Air enters a vacuum pump through this upright stub when the user turns a rubber cap on it. Heights are from the top of its seated collar.

- Seat in the aluminium housing: an 18 mm bore below a 28 mm recess, 2.9 mm deep, with an 18 × 2 mm O-ring in the recess's floor.
- A 3 mm fork plate presses on the collar, metal to metal. Its slot is 21.3 mm wide and ends in a flat 9.4 mm from the axis, to the rear.
- Cap: 16.6 mm bore from 5.5 to 26.5 mm, with a bead inside, 15.6 mm bore, from 8 to 10 mm. When open, its 4 mm air hole is at 15.5 mm, 20° anticlockwise from the rear seen from above.
- A foam filter, 9 mm across and 6 mm thick, sits inside.
- 0.24 m³/h of room air, sometimes damp.
- 2,000 a year.

Nearly all the working surfaces are round and share one axis, so I turn the stub from 6061 aluminium bar. It sees air and a little damp, and needs no coating.

The collar is 3 mm thick in a 2.9 mm recess, so it stands 0.1 mm proud and the fork presses on it before touching the deck. A 17.9 mm spigot centres it inside the O-ring. Above the collar a 21 mm key with a flat 9.25 mm from the axis fits the fork's slot, which fixes the angle.

The barrel is 17 mm across, 0.4 mm over the cap's bore, so the rubber grips and seals. A 2 mm groove takes the bead and keeps the cap from riding up.

One 2 mm hole goes through one wall at 15.5 mm, drilled in a jig 20° from the flat. Air at 0.24 m³/h passes it at about 21 m/s, a negligible loss. An 8 mm bore grips the foam below the hole, on a ledge at 4 mm, and a 5 mm passage leads on down.

The part in OpenSCAD (millimetres):

```openscad
// Ballast stub.

$fn = 96;

STUB_D = 18;
COLLAR_D = 28;
COLLAR_T = 3;
KEY_D = 21;
KEY_FLAT = 9.25;
FORK = [31, 38, 3];
BALLAST_D = 17;
BALLAST_L = 26.5;
BALLAST_HOLE_Z = 15.5;
BALLAST_TURN = 200;
FOAM_D = 8;
FOAM_Z = 4;
eps = 0.01;

STUB_FOOT = [
    [STUB_D / 2 - 0.55, -COLLAR_T - 4],
    [STUB_D / 2 - 0.05, -COLLAR_T - 3],
    [STUB_D / 2 - 0.05, -COLLAR_T],
    [COLLAR_D / 2 - 0.1, -COLLAR_T],
    [COLLAR_D / 2 - 0.1, 0],
    [KEY_D / 2, 0],
    [KEY_D / 2, FORK[2]]
];

// the cap's bead and its groove
BEAD_Z = 8;
BEAD_W = 2;
BEAD_D = 15.6;

// The outline (r, z) revolved about Z.
module turned(profile) {
    rotate_extrude() polygon(profile);
}

module ring(inside, outside, height) {
    turned([[inside / 2, 0], [outside / 2, 0], [outside / 2, height], [inside / 2, height]]);
}

module key_flat(turn = 0) {
    rotate([0, 0, turn])
        translate([KEY_FLAT, -KEY_D / 2, 0])
            cube([4, KEY_D, FORK[2] + eps]);
}

difference() {
    turned(concat(
        [[0, STUB_FOOT[0][1]]],
        STUB_FOOT,
        [
            [BALLAST_D / 2, FORK[2]],
            [BALLAST_D / 2, BALLAST_L - 2],
            [BALLAST_D / 2 - 1, BALLAST_L],
            [0, BALLAST_L]
        ]
    ));

    translate([0, 0, BEAD_Z])
        ring(BEAD_D, BALLAST_D + 2 * eps, BEAD_W);

    key_flat(-BALLAST_TURN);

    translate([0, 0, STUB_FOOT[0][1] - 1])
        cylinder(r = 2.5, h = BALLAST_L);

    translate([0, 0, FOAM_Z])
        cylinder(d = FOAM_D, h = BALLAST_L);

    translate([0, 0, BALLAST_HOLE_Z])
        rotate([0, -90, 0])
            cylinder(d = 2, h = BALLAST_D);
}
```
